The right rear arm of a folding drone is a channel open underneath, with three motor leads inside. Close it, but so that a repairer can open it to reach the motor's screws.

Take x from the fold axis toward the motor and z up from the channel's rim. The arm is 9 wide outside with 1.1 walls, and ends in a cup 18.6 across, centred at x 71.5, y -3. Near the fold axis a short bar juts from a rib, at x 5.4 to 6.6 and y -0.7 to 1.2, its top at z 1.7. The cup's floor lies at z 4.7 to 5.8. It has two slots 3.6 wide: one centred on y -3 with its outer edge at x 78.65, one centred on x 69.8 with its outer edge at y -9.75. The leads stay above z 1.6.

Below the rim, the hull's lug needs everything up to x 10.5 at y 4.5 and x 9 at y -4.5 as the arm folds. No load but handling; 50,000 a year.

A screw would add weight and a boss among the leads, so the cover hooks in at one end and snaps at the other. It is moulded in ABS, a plate 1.0 mm thick that follows the arm's outline.

Its inner end is cut slightly aslant and clears the lug as the arm folds. From there a tongue 1.1 mm thick steps up and reaches 0.9 mm over the bar. The cover is tilted in, then swung shut.

Two hooks, 3 mm wide and 1.2 mm thick, pass the slots and catch 0.45 mm over the cup's floor. Bending one by 0.45 mm over 5.8 mm strains it by 1.5 x 1.2 x 0.45 / 5.8² = 2.4 %, acceptable for a few openings. The catches slope at 35°, so the cover can be pried off. Short rails 1 mm high, 0.15 mm inside the walls, keep it in line and stay below the leads.

CAD program (build123d, mm):

```python
"""Arm cover B. Heights count from 6.5 below the channel's rim. It is drawn as its mirror image, with y reversed, and the last line turns it to its own hand."""

import math
from functools import cache
from build123d import *

WALL = 1.1
THIN = 1.0
DRAFT = 0.8
COVE = 0.5
ROOT_Z0 = 6.5
ARM_HALF = 4.5
ROOT_R = 6.2
ARM_BLEND = 10
MOTOR_AT = (71.5, 3)
CUP_R = 9.3
CUP_FLOOR = 12.3
COVER_START = 10.8
BAR_X0 = 5.4
BAR_TOP = ROOT_Z0 + 1.7
TONGUE = (-1.1, 0.55)
HOOKS, HOOK_W, BARB, CATCH_SLOPE = [(0, 7.1, 0), (90, 6.7, 1.7)], 3, 0.5, 35  # angle round the motor, radius, offset across


def tan(angle):
    return math.tan(math.radians(angle))


def rect(x0, x1, y0, y1, radius=0):
    return [(x0, y0, radius), (x1, y0, radius), (x1, y1, radius), (x0, y1, radius)]


def outline(corners):
    clockwise = sum(a[0] * b[1] - a[1] * b[0] for a, b in zip(corners, [*corners[1:], corners[0]])) < 0
    face = Face(Wire.make_polygon([c[:2] for c in corners[::-1 if clockwise else 1]]))
    for x, y, *radius in corners:
        if radius and radius[0]:
            face = face.fillet_2d(radius[0], [face.vertices().sort_by_distance((x, y, 0))[0]])
    return face


def laid(solid, start, end, along):
    """A solid that stands on z = 0, laid from start toward end along an axis. Across x it reads (y, z), across y (x, z)."""
    plane, way = {"x": (Plane.YZ, 1), "y": (Plane.XZ, -1), "z": (Plane.XY, 1)}[along]
    return (solid if (end - start) * way > 0 else solid.mirror(Plane.XY)).moved(Location(plane.offset(start * way)))


def prism(shape, start, end, draft=DRAFT, along="z"):
    """An outline drawn out from start, narrowing toward end."""
    face = shape if isinstance(shape, Face) else outline(shape)
    face, way = face if face.normal_at().Z > 0 else -face, Vector(0, 0, abs(end - start))
    return laid(Solid.extrude_taper(face, way, draft) if draft else Solid.extrude(face, way), start, end, along)


def block(x0, x1, y0, y1, z0, z1):
    return Solid.make_box(x1 - x0, y1 - y0, z1 - z0, Plane((x0, y0, z0)))


def turned(solid, angle, at=(0, 0)):
    return solid.moved(Pos(*at) * Rot(0, 0, angle))


@cache
def arm_plan(wall=0.0, root=True):
    with BuildSketch() as plan:
        with Locations((MOTOR_AT[0] / 2, 0)):
            Rectangle(MOTOR_AT[0], 2 * (ARM_HALF - wall))
        with Locations(MOTOR_AT):
            Circle(CUP_R - wall)
        fillet(plan.vertices().filter_by_position(Axis.X, MOTOR_AT[0] - CUP_R - 1, MOTOR_AT[0] - 1), ARM_BLEND + wall)
        if root:
            Circle(ROOT_R - wall)
    return plan.face()


def snap_hook(angle, r, v):
    """Its catch slopes, so that the cover can be pried off to reach the motor's screws."""
    catch = CUP_FLOOR + BARB * tan(CATCH_SLOPE)
    root = [(r - 1.2, ROOT_Z0, COVE), (r - 2.2, ROOT_Z0), (r - 2.2, ROOT_Z0 - THIN), (r + 1, ROOT_Z0 - THIN), (r + 1, ROOT_Z0), (r, ROOT_Z0, COVE)]
    side = [*root, (r, CUP_FLOOR), (r + BARB, catch), (r + BARB, catch + 0.25), (r - 0.2, catch + 1.35), (r - 1.05, catch + 1.35)]
    return turned(prism(side, v - HOOK_W, v + HOOK_W, 0, "y") & prism(rect(r - 3, r + 3, v - HOOK_W / 2, v + HOOK_W / 2), ROOT_Z0, 15), angle, MOTOR_AT)


@cache
def make_arm_cover_a():
    plan, tongue, half = arm_plan(0, root=False), BAR_TOP + 0.05, ARM_HALF - WALL - 0.15
    with BuildPart() as cover:
        with BuildSketch(Plane.XY.offset(ROOT_Z0)):
            add(plan)
            add(outline([(-1, -9), (COVER_START - 0.6, -9), (COVER_START + 0.9, 9), (-1, 9)]), mode=Mode.SUBTRACT)
        extrude(amount=-THIN)
        chamfer(cover.edges().group_by(Axis.Z)[0], 0.3)
        # Tongue, snap hooks and locating rails
        add([prism([(BAR_X0 + 0.3, tongue), (COVER_START + 0.2, tongue), (COVER_START + 0.2, ROOT_Z0), (COVER_START + 1.7, ROOT_Z0), (COVER_START + 1.3, tongue + WALL),
                    (BAR_X0 + 0.3, tongue + WALL)], *TONGUE, 0, "y"),
             *[snap_hook(*hook) for hook in HOOKS],
             *[block(start, start + 10, *across, ROOT_Z0, ROOT_Z0 + 1) for start in (15, 44) for across in ((-half, 1.3 - half), (half - 1.3, half))]])
    return cover.part


result = mirror(make_arm_cover_a(), Plane.XZ)
```
